Sixty times a year we need a carrier for a patrol robot's electronics that comes out sideways through a hatch 252 mm long and 138 mm high. It stands on four posts with M5 threads, at x ±161.7 and y ±102 from its middle, y pointing rearward. On it go a navigation computer (150 x 120 mm, screws 120 apart), a network switch (110 x 70, 80 apart), an inertial sensor (40 x 36, 26 apart), a safety relay (80 x 50, 60 apart) and a fuse block (124 x 36, 90 apart). Each has two M4 threads underneath. A 130 x 104 mm circuit board stands on six M3 points, 8 mm above the tray's underside, in two rows 94 mm apart and 120 mm long. Together they weigh 2 kg, and bumps may treble that. Cables rise from below near x -25, y -80.

Everything should come out as one unit, so a single flat tray carries it all: 348 mm wide and 240 mm deep, which leaves 6 mm at each side of the hatch.

It is 5052 sheet, 3 mm thick, laser-cut and folded once. A 20 mm lip stiffens the rear edge. With the whole load in the middle and trebled, 59 N over a 323 mm span gives 4.8 N m. At the cable opening the sheet still has 277 mm³, so the stress is about 17 MPa.

The computer and the switch stand at the rear, the relay and the fuses in front. A 70 x 60 mm opening lies between these two, where the cables rise. Units are screwed from below through 4.5 mm holes. The board's six holes are drilled to 4.2 mm for clinch standoffs, which stay in the tray when the board is lifted off. They are 8 mm long with the sheet's thickness included, so 5 mm is free under the board.

The model, in build123d:

```python
"""Computer tray."""

import math
from build123d import *

T3 = 3.04
TUBE = 28.575
CLEAR = {3: 3.4, 4: 4.5, 5: 5.5, 6: 6.6, 8: 9, 10: 11}
SIDES = (-1, 1)
FRAME_X = 176
RAIL_X = FRAME_X - TUBE / 2
TRAY_X = 174
TRAY_Y = 232
TRAY_HALF = 120
TRAY_POST_Y = (130, 334)
TRAY_UNITS = {"Navigation computer": (-68, 280, 120), "Network switch": (82, 305, 80), "Inertial sensor": (-100, 192, 26), "Safety relay": (-108, 141, 60), "Branch fuses": (80, 135, 90)}  # x, y, screw pitch
BOARD_AT = (78, 210)
BOARD_HOLES = (120, 94)
BOARD_LIFT = 8


def tan(degrees):
    return math.tan(math.radians(degrees))


def both(points):
    """An outline that is symmetric in x, from its right half."""
    return [*points, *[(-p[0], *p[1:]) for p in reversed(points)]]


def left(points):
    return [(-p[0], *p[1:]) for p in points]


def drill(d, places, depth, above=0.0):
    """Holes that run from each place down its -z."""
    with Locations(*[p * Pos(0, 0, above) for p in places]):
        Cylinder(d / 2, depth + above, align=(Align.CENTER, Align.CENTER, Align.MAX), mode=Mode.SUBTRACT)


def rounded(points, r):
    """A flat outline with all of its corners rounded."""
    face = Face(Wire.make_polygon(points))
    face = face if face.normal_at().Z > 0 else Face(Wire.make_polygon(points[::-1]))
    return face.fillet_2d(r, face.vertices())


def folded(t, facets, inside, r=None, relief=0):
    """Sheet t thick, folded from flat facets. The facets are the corners of its outer face, and the metal of the first lies toward
    the point `inside`. Each further facet hangs by its first edge on an earlier one, with an inner bend radius r; other shared edges are open seams.
    Each bend stops `relief` short of its ends."""
    # Seams that are welded shut and ground flush are drawn as they come off the brake
    r = r or t
    rings = [[Vector(p) for p in f] for f in facets]
    normal = lambda ring: sum((a.cross(b) for a, b in zip(ring, ring[1:] + ring[:1])), Vector()).normalized()
    find = lambda ring, a, b: next((k for k in range(len(ring)) if (ring[k] - a).length + (ring[(k + 1) % len(ring)] - b).length < 1e-3), None)
    if normal(rings[0]).dot(Vector(inside) - rings[0][0]) > 0:
        rings[0].reverse()
    hinges = []
    for i, ring in enumerate(rings[1:], 1):
        if any(find(other, ring[0], ring[1]) is not None for other in rings[:i]):
            ring[:] = [ring[1], ring[0], *ring[:1:-1]]
        hinges.append(next((j, k, i) for j in range(i) if (k := find(rings[j], ring[1], ring[0])) is not None))
    normals, flats, bends = [normal(ring) for ring in rings], [], {}
    for i, ring in enumerate(rings):
        edges = [(a, (b - a).normalized(), b) for a, b in zip(ring, ring[1:] + ring[:1])]
        back = [0.0] * len(ring)
        for k, (a, way, b) in enumerate(edges):
            for j in (j for j, other in enumerate(rings) if j != i and find(other, b, a) is not None):
                angle = normals[i].get_angle(normals[j])
                convex = normals[i].cross(normals[j]).dot(way) > 0
                if (i, k, j) in hinges or k == 0 and any(h[0] == j and h[2] == i for h in hinges):
                    back[k], bends[i, j] = (r + t * convex) * tan(angle / 2), (angle, convex)
                    for m, (c, other_way, _) in enumerate(edges):  # what runs on in line with a bend stays clear of it
                        if m != k and other_way.dot(way) > 0.9999 and (c - a).cross(way).length < 1e-3:
                            back[m] = back[k] + t
                else:
                    back[k] = max(back[k], t * convex * tan(angle / 2) + 0.3)
        lines = [(a + normals[i].cross(way) * s, way) for (a, way, _), s in zip(edges, back)]
        ends = []
        for k, ((p, u), (q, v)) in enumerate(zip([lines[-1], *lines], lines)):
            turn = u.cross(v).dot(normals[i])
            meet = p + u * ((q - p).cross(v).dot(normals[i]) / turn) if abs(turn) > 1e-6 else None
            ends.append((meet, meet) if meet is not None else (p + u * (ring[k] - p).dot(u), q))
        flats.append([(ends[k][1], ends[(k + 1) % len(ring)][0]) for k in range(len(ring))])
    solids = []
    for flat, n in zip(flats, normals):
        corners = [p for edge in flat for p in edge]
        corners = [p for p, q in zip(corners, corners[1:] + corners[:1]) if (p - q).length > 1e-6]
        solids.append(Solid.extrude(Face(Wire.make_polygon(corners)), -n * t))
    for j, k, i in hinges:
        (a, b), (d, c), (angle, convex), n = flats[j][k], flats[i][0], bends[j, i], normals[j]
        way = (b - a).normalized()
        a, b = a + way * (max(0, (c - a).dot(way)) + relief), a + way * (min((b - a).length, (d - a).dot(way)) - relief)
        edge = Face(Wire.make_polygon([a, b, b - n * t, a - n * t]))
        solids.append(Solid.revolve(edge, angle, Axis(a - n * (r + t), way) if convex else Axis(a + n * r, -way)))
    return solids[0].fuse(*solids[1:], tol=1e-4).clean()


def window(place, shape, depth=4.0):
    """An opening of that shape through a sheet whose face lies at the place."""
    extrude(place * shape, depth, both=True, mode=Mode.SUBTRACT)


def oblong(w, h, r):
    return rounded(both([(w / 2, -h / 2), (w / 2, h / 2)]), r)


FLIP = Rot(180, 0, 0)


def tray(half):
    a, b = (TRAY_X - 34, -half, 0), (TRAY_X - 34, half, 0)
    lip = [*left([b]), b, (b[0], b[1], 20), (-b[0], b[1], 20)]
    return folded(T3, [both([a, (TRAY_X, -half, 0), (TRAY_X, half, 0), b]), lip], (0, 0, 10), 4)


tray_posts = [Pos(s * RAIL_X, y - TRAY_Y, T3) for s in SIDES for y in TRAY_POST_Y]
tray_unit_screws = [Pos(x + s * pitch / 2, y - TRAY_Y, 0) * FLIP for x, y, pitch in TRAY_UNITS.values() for s in SIDES]
board_holes = [Pos(s * BOARD_HOLES[0] / 2, t * BOARD_HOLES[1] / 2) for s in (-1, 0, 1) for t in SIDES]
board_place = Pos(BOARD_AT[0], BOARD_AT[1] - TRAY_Y, BOARD_LIFT)

with BuildPart() as plate:
    add(tray(TRAY_HALF))
    drill(CLEAR[5], tray_posts, T3)
    drill(CLEAR[4], tray_unit_screws, T3)
    drill(4.2, [board_place * p for p in board_holes], BOARD_LIFT)
    window(Pos(-30, -TRAY_HALF + 45), oblong(70, 60, 10))

result = plate.part
```
